Payloads hang under a drone on four headed studs and slide on and off by keyholes. Design the stud. Datum: the belly's outer face, z up.
- The belly is a 1.5 mm plastic skin with a 5.5 mm hole. It must not be squeezed.
- Behind it, from z = 1.5, lies a metal rail with an M3 thread right through. A screw from the far side reaches down to z = 9.1.
- The payload's plate is 3 mm thick. Its keyhole has an 8.8 mm entry and a 5.1 mm slot.
- Screw heads 1.7 mm high stand on that plate, under the belly.
- Pull: 156 N on each stud in the hardest landing.
- Rain and salt air, with frequent payload changes.
- 480 a year.

Salt air and sliding wear rule out a plated finish, so the stud is turned from 303 stainless bar, which machines easily, though salt pits it sooner than 304 or 316.

A 5 mm shoulder, 1.7 mm long, passes the belly and tightens on the rail, so that the plastic carries no clamping force. A shoulder only as long as the skin is thick wouldn't ensure that: with a slightly thicker skin, or glue under the rail, the collar would squeeze the plastic first. The collar therefore starts 0.2 mm below the belly, which leaves 0.2 mm for both. The M3 thread ends at z = 8.2, 0.9 mm short of the opposite screw.

Below this gap, a 9 mm collar 2.8 mm long reaches down to z = -3 and keeps the plate's screw heads clear. The neck is 4.8 mm in diameter and 3.4 mm long, which gives the plate 0.3 mm of play in its slot and 0.4 mm in height. The 8 mm head passes the entry with 0.8 mm to spare and overlaps the slot by about 1.5 mm on each side.

The weakest section is the 2.3 mm thread relief: 156 / 4.15 = 38 MPa. A 1 mm slot across the head takes a screwdriver. Threadlocker on the M3 thread keeps vibration and the sliding plates from loosening the stud.

The part in CadQuery (millimetres):

```python
"""Mount stud."""

import cadquery as cq

BODY_WALL = 1.5
LEAD_IN = 0.5
STUD_COLLAR, STUD_NECK, STUD_HEAD, STUD_RELIEF, STUD_THREAD, STUD_SLOT = (9, 3), (4.8, 3.4), (8, 2), (2.3, 1.2), 8.2, 1  # diameter, length
STUD_SHOULDER = (5, BODY_WALL)  # it passes the belly and is tightened on the rail
STUD_GAP = 0.2  # taken off the collar's top and added to the shoulder: room for a thicker skin and the glue under the rail


def half_section(points):
    """A closed outline of (radius, height) points, to revolve about Z."""
    return cq.Workplane("XZ").polyline(points).close()


(collar, a), (neck, b), (head, c), (relief, d), (shoulder, e) = STUD_COLLAR, STUD_NECK, STUD_HEAD, STUD_RELIEF, STUD_SHOULDER
stud = half_section([
    (0, STUD_THREAD), (1.1, STUD_THREAD), (1.5, STUD_THREAD - 0.4), (1.5, e + d),
    (relief / 2, e + d), (relief / 2, e), (shoulder / 2, e), (shoulder / 2, -STUD_GAP),
    (collar / 2, -STUD_GAP), (collar / 2, -a), (neck / 2, -a), (neck / 2, -a - b),
    (head / 2, -a - b), (head / 2, LEAD_IN - a - b - c), (head / 2 - LEAD_IN, -a - b - c), (0, -a - b - c),
]).revolve(360, (0, 0, 0), (0, 1, 0))
slot = (
    cq.Workplane("XY", origin=(0, 0, -a - b - c))
    .box(2 * head, STUD_SLOT, STUD_SLOT, centered=(True, True, False))
)

result = stud.cut(slot)
```
